- Two flat plates form a robot's spine: 4.76 mm thick, inner faces 100 mm apart. This part joins their edges on one side, so that the spine resists twist as a closed box.
- 80 a year; the same part serves both sides.
- Datum: the plates' straight edge, measured upward from its lower corner. The edge is 340 mm long.
- The plates have M4 threads 9 mm in from that edge, at 22, 94, 166, 238 and 310 mm.
- Load: 123 N m of twist at most. The box is about 100 mm wide at its lower end and wider above.
- The plates' edges have sharp corners.
- Cables and air inside the spine should stay within reach; low mass matters.

Closing the box takes little metal. At the narrow end the shear flow is 123 / (2 x 0.102 x 0.111) = about 5.4 kN/m, or 3.6 MPa in a 1.52 mm sheet and about 6 beside its 48 mm holes. The 24 mm of sheet between two holes carries the shear of a whole 72 mm pitch, which makes about 11 MPa, still little for this alloy. So this is a laser-cut channel in 5052-H32, which bends well, with two bends.

The flanges lie on the outer faces of the plates, so the inside measures 109.5 mm. They are 20 mm deep and take five M4 screws each, 72 mm apart. At the narrow end each screw passes on about 390 N.

The web's outer face stands 4 mm outside the plates' edges. That leaves about 2.5 mm inside, so the 2 mm bend radius clears their sharp corners. The screw holes are then 13 mm from the outer face, well away from the bend.

Four 48 mm holes lie between the screw stations. They save mass and give access to the cables. The channel is 320 mm long and symmetrical, so one part fits left and right.

CAD program (CadQuery, mm):

```python
"""Side web. A bent channel whose flanges lie on the front and the back plate.

X runs up the plates' straight edge, and x = 0 is the channel's lower end, 6 mm above that edge's lower corner.
z = 0 is the web's outer face, 4 mm outside the edge, and z points into the spine.
"""

import cadquery as cq

CLEAR = {2: 2.4, 2.5: 2.9, 3: 3.4, 4: 4.5, 5: 5.5, 6: 6.6, 8: 9}  # clearance holes

PLATE_5 = 4.76
SPINE_Y = 50  # inner faces of the two spine plates
WEB = dict(t=1.52, bend=2, flange=20, length=320, screw=13, pitch=72, hole=48)
WEB_SCREWS = [WEB["length"] / 2 + k * WEB["pitch"] for k in range(-2, 3)]

t, bend, flange, length = WEB["t"], WEB["bend"], WEB["flange"], WEB["length"]
half = SPINE_Y + PLATE_5 + t

inside = (
    cq.Workplane("XY", origin=(0, 0, t))
    .box(length, 2 * (half - t), flange - t, centered=(False, True, False))
    .edges("|X and <Z")
    .fillet(bend)
)
web_holes = (
    cq.Workplane("XY")
    .pushPoints([(x + WEB["pitch"] / 2, 0) for x in WEB_SCREWS[:-1]])
    .circle(WEB["hole"] / 2)
    .extrude(t)
)
screw_holes = (
    cq.Workplane("XZ", origin=(0, half, 0))
    .pushPoints([(x, WEB["screw"]) for x in WEB_SCREWS])
    .circle(CLEAR[4] / 2)
    .extrude(2 * half)
)

web = (
    cq.Workplane("XY")
    .box(length, 2 * half, flange, centered=(False, True, False))
    .edges("|X and <Z")
    .fillet(bend + t)
    .cut(inside)
    .cut(web_holes)
    .cut(screw_holes)
)

result = web
```
